When a robotic mower hits a tree, its sprung shell slides until something solid stops it. That something is this part, which hangs from a steel bracket in the shell into a hole in a fixed guide.

Heights are from the bracket's underside at rest, downward:
- Bracket: 3 mm steel plate with an 8.2 mm hole.
- Guide: 2 mm steel plate between 12 and 14 mm, with a 26.2 mm hole on the same axis.
- The shell must be free to move 8 mm any level way.
- It can also rise 10 mm, and must still be caught then.
- Load: 350 N, level, from any side.
- Damp and dusty. Needed: 1,500 a year.

The hole and the float set the diameter: 10 mm leaves 8.1 all round. Lifting sets the length. With the shell 10 mm up, the guide's lower face is 24 mm below the bracket, so the pin reaches 25; its last millimetre is a chamfer that finds the hole.

Raised like that, the knock acts 23 below the bracket. A collar 20 across and 3 thick stiffens the root, which leaves a lever of 20: 350 × 20 / 98 mm³ = 71 MPa, low for S235.

I turn it from bar in two chuckings. An 8 mm spigot, 2.5 long, centres it in the bracket, and the collar lies flat against the plate while it is welded. Mild steel welds without trouble. It is zinc plated together with the bracket.

The model, in CadQuery:

```python
"""Set pin. Welded under the hinge bracket; it ends the shell's float and passes a knock on to the frame."""

import cadquery as cq

SET_PIN_D = 10
SET_PIN_L = 25

# (radius, z) corners
SET_PIN = [(3.5, -2.5), (4, -2), (4, 0), (10, 0), (10, 3), (SET_PIN_D / 2, 3), (SET_PIN_D / 2, SET_PIN_L - 1), (SET_PIN_D / 2 - 1, SET_PIN_L)]

result = (
    cq.Workplane("XZ")
    .polyline([(0, SET_PIN[0][1]), *SET_PIN, (0, SET_PIN_L)])
    .close()
    .revolve(360, (0, 0), (0, 1))
)
```
